- Softens both end stops of a hand-pushed coin slider.
- Datum: the slider's rear end face, on its centre line.
- In the slider's underside, a groove 7.4 mm wide and deep ends in a half round, 3 mm in front of that face. A slot 3 mm wide and 6.5 mm deep runs through the wall between.
- Stops: two fixed M5 screws that stand 7 mm above the track. The front one's surface is 11 mm in front of the datum when the slider is out. The rear one's must be met 4 mm behind the datum when it is in.
- Blow: 0.4 J when a spring returns the slider; the screws should see no more than 350 N.
- It wears, so once the slider is out, staff must be able to change it without tools or glue.
- 60 a year, plus spares.

To keep a blow of 0.4 J under 350 N, the stop must give by at least 2 × 0.4 J / 350 N = 2.3 mm. A solid metal stop can't do that, but polyurethane rubber of about 90 Shore A can; the real force is to be tested.

One piece serves both screws. It has a head on each side of the slider's end wall, joined by a neck. The front head is 8 mm long, as it takes the spring's return; the rear one, 4 mm long, meets the end of the push. The neck is 3.3 mm wide and is squeezed into the 3 mm slot, so it stays in without glue and pulls out by hand.

The heads are 6.6 mm wide, which leaves 0.4 mm on each side of the groove for the rubber to bulge. The front head's inner end is rounded to fit the groove's end. The outline is flat, so it is cut by water jet from 6 mm sheet; a laser would char the rubber and give off poisonous fumes. The sheet's thickness is 0.5 mm less than the slot's depth, which keeps the buffer off the track.

CAD program (OpenSCAD, mm):

```openscad
// Slide buffer. A head on each side of the slider's end wall meets a stop screw.
//
// The datum, the slider's rear end face, is at y = -102, and +y is to the rear; z = 0 is the buffer's underside.

$fn = 96;

SLIDE_NECK = -102;
// room for the return spring and the buffer
GROOVE_FRONT = -229;
GROOVE_REAR = -105;
GROOVE = 7.4;
BUFFER_W = 6.6;
BUFFER_T = 6;
BUFFER_NECK = 3.3;
BUFFER_FRONT = GROOVE_REAR - 8;
BUFFER_REAR = SLIDE_NECK + 4;

module groove() {
    hull()
        for (y = [GROOVE_FRONT + GROOVE / 2, GROOVE_REAR - GROOVE / 2])
            translate([0, y]) circle(d = GROOVE);
}

module neck() {
    translate([-BUFFER_NECK / 2, BUFFER_FRONT])
        square([BUFFER_NECK, SLIDE_NECK - BUFFER_FRONT]);
}

module rounded(front, rear) {
    offset(r = 0.5) offset(delta = -0.5)
        translate([-BUFFER_W / 2, front])
            square([BUFFER_W, rear - front]);
}

module rear_head() {
    rounded(SLIDE_NECK, BUFFER_REAR);
}

module buffer() {
    linear_extrude(height = BUFFER_T)
        union() {
            intersection() {
                rounded(BUFFER_FRONT, BUFFER_REAR);
                groove();
            }
            neck();
            rear_head();
        }
}

buffer();
```
